We need a screw for each end of the hollow shafts on which the exoskeleton's hips and knees turn: 400 a year. It keeps the shaft and the 26 mm needle bearing around it from creeping out, and it turns with the joint.

Measure from the outer face of the bearing's boss, 33 mm across. The shaft's end stands 0.1 mm proud of that face and is threaded M14 × 1, 12 mm deep. At some ends an angle sensor sits over the screw: its fixed body begins 1.95 mm out from the boss face, and its 6 mm hexagonal stub reaches 6 mm inside the face and must be driven without slip.

Thrust washers elsewhere take the side load, so the screw sees it only once they have worn. It must tighten from outside. Dry, indoors.

There is under 2 mm between boss and sensor, so the head has to be a thin disc. I make it 28 mm across and 1.5 thick. Seated on the shaft's end it stays 0.1 mm off the boss, covers the whole 26 mm bearing, and leaves 0.35 mm to the sensor.

A thin head has no depth for a key. The 6 mm hexagon therefore runs right through the screw, and the same socket takes the key at assembly and the sensor's stub afterwards.

The shank is 10 mm long, inside the 12 mm of thread. A 2 mm relief under the head, 12.4 mm across, lets the head seat flat, and 2.7 mm of wall remains there outside the hexagon's corners. It is a turned part in 42CrMo4, broached and then blackened.

The model, in FreeCAD:

```python
"""Pivot screw. Drawn from the underside of its head, which seats 0.1 mm outside the boss face; +z points outward."""

import math
import FreeCAD as App
import Part
from FreeCAD import Vector


def polar(r, angle):
    """A point r from the origin, turned from +z toward +x."""
    return r * math.sin(math.radians(angle)), r * math.cos(math.radians(angle))


PIVOT_SCREW = [(27, 1.5), (28, 1), (28, 0), (14, 0), (14, -9.3), (12.6, -10)]
Z = Vector(0, 0, 1)


def hexagon(flats, z):
    corners = [Vector(*polar(flats / math.sqrt(3), a), z) for a in range(30, 390, 60)]
    return Part.Face(Part.makePolygon(corners + corners[:1]))


def turned(steps):
    """Revolves an outline of (diameter, z) about z."""
    points = [Vector(0, 0, steps[0][1])]
    points += [Vector(d / 2, 0, z) for d, z in steps]
    points += [Vector(0, 0, steps[-1][1]), points[0]]
    return Part.Face(Part.makePolygon(points)).revolve(Vector(0, 0, 0), Z, 360)


part = turned(PIVOT_SCREW)

# relief of the M14 x 1 thread
relief = Part.makeCylinder(15 / 2, 2, Vector(0, 0, -2))
relief = relief.cut(Part.makeCylinder(12.4 / 2, 2, Vector(0, 0, -2)))
part = part.cut(relief)

bottom = PIVOT_SCREW[-1][1]
part = part.cut(hexagon(6, bottom).extrude(Z * (3 - bottom)))

result = part.removeSplitter()
Part.show(result)
```
